- Shows a light to the rear between the tail ducts of a small drone.
- Datum: ground under the craft's centre, y to the tail, z up, mm.
- Light board: 22 × 7 × 1, upright, facing the tail. On its back is a socket 5 wide, 2.9 high and 4.2 deep, with a plug and three wires leading forward.
- It hangs from a soft part, the antenna holder, whose underside is at z 24, with two blind sockets 1.22 × 2.92 and 1.5 deep at (±5.15, 65.8).
- The duct frame round it must come off downward without touching the light or its wires. Its floor is at z 9.7. Its side walls are 24.6 apart at y 67; ahead of y 64.4 two posts leave 11.8 between them.
- The tail gets knocked in landings.
- 5,000 a year.

The frame has to drop away alone, so this part hangs from above and isn't fastened to the frame. Two legs bear on the upper part, and their tenons, 0.08 mm over size, press into its sockets. TPU makes that press fit forgiving and bends in a knock.

The face is a frame 24.2 mm wide and 9.2 mm high, just inside the walls. The board lies in a pocket 1.8 mm deep, so its face is sunk 0.8 mm behind the rim. Two lips, 8 mm long and 0.5 mm over the board's edges, snap over it; no screws or glue are needed.

Behind the pocket a tongue 11.6 mm wide reaches forward between the posts and steadies the holder sideways. A 9 × 6 mm passage through it takes the socket, plug and wires.

The mould parts at the rear face, and its core forms the pocket and the passage.

The model, in CadQuery:

```python
"""LED holder."""

import cadquery as cq

PLATE_TOP, PLATE_T = 29, 2.5
PLATE_Z = PLATE_TOP - PLATE_T
DRAFT = 1
WALL = 1.2
DECK_Z = 8.5
REAR_BRIDGE_Y, REAR_BAY, REAR_BLOCK = (56.5, 67.3), 5.9, (11.4, 64.4)
HOLDER_T = 2.5
HOLDER_Z = PLATE_Z - HOLDER_T
LED_BOARD, LED_Z, LED_RIM, LED_SUNK, LED_LEG, LED_TONGUE = (22, 7, 1), 14.3, 1.1, 0.8, 1.3, 5.9
LED_HALF = REAR_BAY - 0.1
TENON_L = 3
TENON_H = 1.5
LED_LIP = (8, 0.5)  # length and reach of the two lips over the board


def both(points):
    """Each point and its twin on the other side of the craft."""
    return [(s * x, *rest) for x, *rest in points for s in (1, -1)]


def tenons():
    """Where the light's holder stands in the antenna holder."""
    return (
        cq.Workplane("XY", origin=(0, 0, HOLDER_Z))
        .pushPoints(both([(LED_HALF - LED_LEG / 2, REAR_BRIDGE_Y[1] - TENON_L / 2)]))
        .rect(LED_LEG, TENON_L)
    )


def led_holder_body():
    # A frame for the light, on a tongue between the rear posts; it hangs on the antenna holder, so that the duct frame comes off without it
    wide, floor, front, back = LED_BOARD[0], DECK_Z + WALL, REAR_BLOCK[1], REAR_BRIDGE_Y[1]
    tall = 2 * (LED_Z - floor)
    frame = (
        cq.Workplane("XZ", origin=(0, back, LED_Z))
        .rect(wide + 2 * LED_RIM, tall)
        .extrude(back - front)
        .edges("|Y")
        .fillet(1)
    )
    tongue = (
        cq.Workplane("XZ", origin=(0, front, LED_Z))
        .rect(2 * LED_HALF, tall)
        .extrude(LED_TONGUE, taper=DRAFT / 1.5)
    )
    # Two legs bear on the antenna holder, and their tenons are pressed into it
    legs = (
        cq.Workplane("XZ", origin=(0, back - TENON_L, 0))
        .pushPoints(both([(LED_HALF - LED_LEG / 2, LED_Z)]))
        .rect(LED_LEG, HOLDER_Z - LED_Z, centered=(True, False))
        .extrude(LED_TONGUE - 1, taper=DRAFT / 1.5)
    )
    return (
        frame.union(tongue)
        .union(legs)
        .union(tenons().extrude(LED_Z - HOLDER_Z))
        .union(tenons().extrude(TENON_H))
    )


(wide, high, thick), (long, reach), back = LED_BOARD, LED_LIP, REAR_BRIDGE_Y[1]
holder = led_holder_body()

for (w, h, r), deep, taper in (((wide, high, 0.5), thick + LED_SUNK, 0), ((9, 6, 1), 14, DRAFT)):
    pocket = cq.Sketch().rect(w, h).vertices().fillet(r)
    holder = holder.cut(
        cq.Workplane("XZ", origin=(0, back, LED_Z)).placeSketch(pocket).extrude(deep, taper=taper)
    )

lip = [(-LED_SUNK, -0.3), (-LED_SUNK, reach), (0.4 - LED_SUNK, reach), (0, 0.1), (0, -0.3)]
for s in (1, -1):
    holder = holder.union(
        cq.Workplane("YZ")
        .polyline([(back + y, LED_Z + s * (high / 2 - z)) for y, z in lip])
        .close()
        .extrude(long / 2, both=True)
    )

result = holder
```
